Pressed by a thumb, the plunger of a syringe-shaped pen pushes the refill out; a spring later throws it back 5 mm with up to 13.5 mJ, 10,000 times. Heights run rearward from the housing's flange underside, with the plunger locked. It enters the housing from behind, through a bore of 5.7 mm at 11.8 mm that opens 0.5° a side both ways. In front of a shoulder at 2.3 mm the bore is 7 mm; that shoulder must stop the return. The housing's end at 32.8 mm must stop the push 1.2 mm past the lock. A fixed tube ends at −6.2 mm. The 3 mm refill, fitted later from the front, ends at 7 mm and needs air there. A hairpin latch, 2.2 mm wide and 18.7 mm high, stands at 8.3 mm, presses on the bore front and back, and carries 18 N. Yearly need: 1,000,000.

The return blow decides the material: polycarbonate, injection moulded, because it takes repeated impact without chipping. The stop is a barb on each of two legs, standing 0.37 mm under the housing's shoulder. An elliptic fillet, 0.2 × 0.5 mm, eases each barb's root.

A 2.4 mm gap lets the legs bend in as they pass the bore. The refill then sits in the 3.3 mm socket between them and keeps them apart. The socket's floor is 1.3 mm thick, with the refill on one side and the latch on the other, so the writing load goes straight through it. A 1.2 mm hole in the floor vents the refill.

The latch's window is also 2.4 mm wide and goes right through, since the latch must reach the bore on both sides. Window and gap open along the mould's pull. The 11.5 mm thumb disc lands on the housing's end, and the head is cored 3.4 mm wide from the top against sink marks.

The part in FreeCAD (millimetres):

```python
"""Plunger, from its foot, which lies at -4.2 mm in the brief's heights."""

import FreeCAD as App
import Part
from FreeCAD import Vector
from math import pi, radians, tan

LENGTH, POINT_OUT = 128, 3.5
RETRACT = 5  # from the latched place back to the rear stop
DRAFT, LEAD_IN, INSIDE_R = 0.5, 0.3, 0.3
REFILL_L = 98.2
REFILL_D = 3
SHOULDER_Z = 10.9
BARREL_L = 76.8
FLANGE_T = 2.3
GUIDE_D = 5.7  # the housing's bore, where it is narrowest
ARM_W = 2.2
BEND_Z = 16.1
BEND_R = 2.6
PLUNGER_L, STEM_D, NECK_TOP, NECK_LAND = 41, 5.4, 38.2, 0.8
HEAD_Z, HEAD_CONE, RAIL_D = 31.3, 1.3, 5.2
DISC_D, DISC_T, DISC_CROWN, DISC_EDGE = 11.5, 2, 0.3, 0.8
HOLLOW_D, HOLLOW_Z = 3.4, 33  # the head is cored from the top
CUP_D, WEB_T, VENT_D = REFILL_D + 0.3, 1.3, 1.2  # the refill's socket, its floor and its vent
WINDOW_PLAY = 0.2  # round the latch
BARB, BARB_LAND = 0.45, 0.3  # the rear stop, a barb on each leg that stands out of the housing's bore
BARB_ROOT, BARB_BLEND = 0.2, 0.5  # an elliptic fillet from the barb's face into the leg
BARREL_AT = POINT_OUT + SHOULDER_Z
HOUSING_AT = BARREL_AT + BARREL_L
PLUNGER_AT = LENGTH - PLUNGER_L
CUP_L = REFILL_L - PLUNGER_AT
BARB_Z = HOUSING_AT + FLANGE_T - RETRACT - PLUNGER_AT
WINDOW_W = ARM_W + WINDOW_PLAY


def drafted(length, draft=DRAFT):
    """What a radius changes over this length of draft."""
    return length * tan(radians(draft))


def outline(points):
    """Straight lines through (radius, height) points."""
    return Part.makePolygon([Vector(r, 0, z) for r, z in points])


def revolved(wire):
    """The solid that a closed outline sweeps round the Z axis."""
    return Part.Face(wire).revolve(Vector(0, 0, 0), Vector(0, 0, 1), 360)


def slot(bottom, top, radius):
    """A cutter right across the stem, with its two upper edges rounded."""
    box = Part.makeBox(WINDOW_W, 2 * STEM_D, top - bottom, Vector(-WINDOW_W / 2, -STEM_D, bottom))
    edges = [e for e in box.Edges if abs(e.CenterOfMass.y) < 0.01 and e.CenterOfMass.z > top - 0.01]
    return box.makeFillet(radius, edges)


stem_r, rim_z, ledge_z = STEM_D / 2, PLUNGER_L - DISC_T, CUP_L + WEB_T
root_r, blend_z = stem_r + BARB_ROOT, BARB_Z + BARB_BLEND

# the barbs' root
root = Part.Ellipse(Vector(root_r, 0, BARB_Z), Vector(stem_r, 0, blend_z), Vector(root_r, 0, blend_z))

plunger = revolved(Part.Wire([
    outline([
        (0, HOLLOW_Z), (HOLLOW_D / 2 - drafted(PLUNGER_L - HOLLOW_Z), HOLLOW_Z),
        (HOLLOW_D / 2, PLUNGER_L), (stem_r, PLUNGER_L), (DISC_D / 2, PLUNGER_L - DISC_CROWN), (DISC_D / 2, rim_z),
        (stem_r + NECK_LAND, NECK_TOP), (stem_r, NECK_TOP), (stem_r, HEAD_Z), (RAIL_D / 2, HEAD_Z - HEAD_CONE),
        (RAIL_D / 2, ledge_z + HEAD_CONE), (stem_r, ledge_z), (stem_r, blend_z),
    ]),
    Part.ArcOfEllipse(root, 0, pi / 2).toShape(),
    outline([(root_r, BARB_Z), (root_r, BARB_Z - BARB_LAND), (0, BARB_Z - BARB_LAND), (0, HOLLOW_Z)]),
]))

circles = [e for e in plunger.Edges if isinstance(e.Curve, Part.Circle)]
plunger = plunger.makeFillet(DISC_EDGE, [e for e in circles if e.Curve.Radius > DISC_D / 2 - 0.01])

circles = [e for e in plunger.Edges if isinstance(e.Curve, Part.Circle)]
plunger = plunger.makeFillet(INSIDE_R, [
    e for e in circles
    if e.Curve.Radius < HOLLOW_D / 2 + 0.01
    or (abs(e.Curve.Radius - stem_r) < 0.01 and abs(e.Curve.Center.z - NECK_TOP) < 0.01)
])

for x in (-BARB, BARB):  # barbs, rounded like the bore that they pass through
    barb = revolved(outline([
        (0, 0), (stem_r - BARB, 0), (GUIDE_D / 2, BARB_Z - BARB_LAND), (GUIDE_D / 2, BARB_Z), (0, BARB_Z), (0, 0),
    ]))
    plunger = plunger.fuse(barb.translated(Vector(x, 0, 0)))

# the refill's socket and its vent
socket = revolved(outline([
    (0, 0), (CUP_D / 2 + LEAD_IN, 0), (CUP_D / 2 + drafted(CUP_L), LEAD_IN), (CUP_D / 2, CUP_L),
    (VENT_D / 2, CUP_L), (VENT_D / 2, ledge_z), (0, ledge_z), (0, 0),
]))

# the latch stands on this window's sill
window = slot(ledge_z, ledge_z + BEND_Z + BEND_R + WINDOW_PLAY, INSIDE_R)
# the socket is split into two legs, which the refill keeps apart
split = slot(-CUP_L, CUP_L, 2 * INSIDE_R)

result = plunger.cut(socket).cut(window).cut(split).removeSplitter()
Part.show(result)
```
